An upright carries the spray pipes of a small robot. Datum is the top of its steel foot plate, to which it is joined for good and braced. A cap plate for an electronics box closes it at 1,016 mm.

Two cross channels lie flat against its front, at 318 and 993 mm. Each is held by one M8 bolt that runs from front to back in a steel sleeve, 14 mm across and 30 long, flush with both faces. The rear face carries a bracket, and one side a small plate. A cable duct stands beside it, 28 mm from the centreline.

Pipes, nozzles and channels weigh about 10 kg, with their centre at 860 mm. Allow 1 g sideways in any direction. It stands in spray drift and is hosed down. Forty a year.

Channels, bracket and plates all want a flat face, which speaks for square tube. The 30 mm sleeve sets its depth. With half of that, 15 mm, it stays 13 mm clear of the duct.

The load is 100 N at 860 mm, or 86 N m at the foot. Tube of 30 x 30 x 2, with its rounded corners, has a section modulus of 1,865 mm³: 46 MPa. A load towards a corner is worse: the corners lie 20 mm from the middle, which leaves 1,400 mm³ and makes it 61 MPa. The lower bolt hole is another weak place. It takes 14 mm out of front and back wall, which leaves 1,121 mm³; with 54 N m there it is 48 MPa, and 54 MPa in the worst direction, even without counting the sleeve. S235 has ample strength, and it welds easily to all the plates.

The tube is sawn to 1,016 mm, and each sleeve gets a 14.2 mm hole through both walls. Powder coating follows the welding, so the welds are covered too.

Foot plate, cap and sleeves shut the tube. Without a vent the air in it, once hot, blows through the last weld and, in the oven, through the coating. So a 6 mm hole is drilled before welding in the middle of the rear wall, 20 mm above the foot plate, and a plastic plug shuts it after coating. That leaves 1,610 mm³ there; with 84 N m it is 52 MPa, and 65 MPa in the worst direction. This is the highest stress in the tube, and S235 bears it easily.

The model, in build123d:

```python
"""Post."""

from build123d import *

RIGHT = (1, 0, 0)
AWAY = (0, 1, 0)
UP = (0, 0, 1)
CUT = Mode.SUBTRACT
DECK_Z = 450
POST = 30
POST_WALL = 2
SLEEVE_D = 14
POST_VENT_D, POST_VENT_Z = 6, 20  # its height is above the foot plate
FOOT_T = 8
CHANNEL_Z = (776, 1451)
UPPER_BOX_Z, POST_CAP_T = 1479, 5
POST_Z = (DECK_Z + FOOT_T, UPPER_BOX_Z - POST_CAP_T)


def facing(at, out):
    """A place whose z axis points along out."""
    return Plane(at, x_dir=AWAY if abs(out[0]) > 0.9 else RIGHT, z_dir=out).location


def outline(corners, plane=Plane.XY):
    """A sketch through corners (u, v) or (u, v, fillet radius)."""
    with BuildSketch(plane) as sketch:
        Polygon(*[c[:2] for c in corners], align=None)
        for u, v, radius in (c for c in corners if len(c) > 2 and c[2]):
            fillet(sketch.vertices().sort_by_distance((u, v, 0))[0], radius)
    return sketch.sketch


def oblong(u0, u1, v0, v1, radius=0):
    return [(u0, v0, radius), (u1, v0, radius), (u1, v1, radius), (u0, v1, radius)]


def prism(axis, start, end, corners, mode=Mode.ADD):
    """Extrudes an outline along x (corners in y, z), y (in x, z) or z (in x, y)."""
    plane, way = {"x": (Plane.YZ.offset(start), RIGHT), "y": (Plane.XZ.offset(-start), AWAY), "z": (Plane.XY.offset(start), UP)}[axis]
    extrude(outline(corners, plane), end - start, dir=way, mode=mode)


def bosses(points, along, d, length, mode=Mode.ADD):
    with Locations(*[facing(p, along) for p in points]):
        Cylinder(d / 2, length, align=(Align.CENTER, Align.CENTER, Align.MIN), mode=mode)


def holes(points, along, d, depth):
    bosses(points, along, d, depth, CUT)


def square_tube(length):
    prism("z", 0, length, oblong(-POST / 2, POST / 2, -POST / 2, POST / 2, 3))
    inside = POST / 2 - POST_WALL
    prism("z", 0, length, oblong(-inside, inside, -inside, inside, 3 - POST_WALL), CUT)


with BuildPart() as post:
    square_tube(POST_Z[1] - POST_Z[0])
    holes([(0, -POST / 2, z - POST_Z[0]) for z in CHANNEL_Z], AWAY, SLEEVE_D + 0.2, POST)
    holes([(0, 0, POST_VENT_Z)], AWAY, POST_VENT_D, POST / 2)  # vents the tube through its rear wall; plugged after coating

result = post.part
```
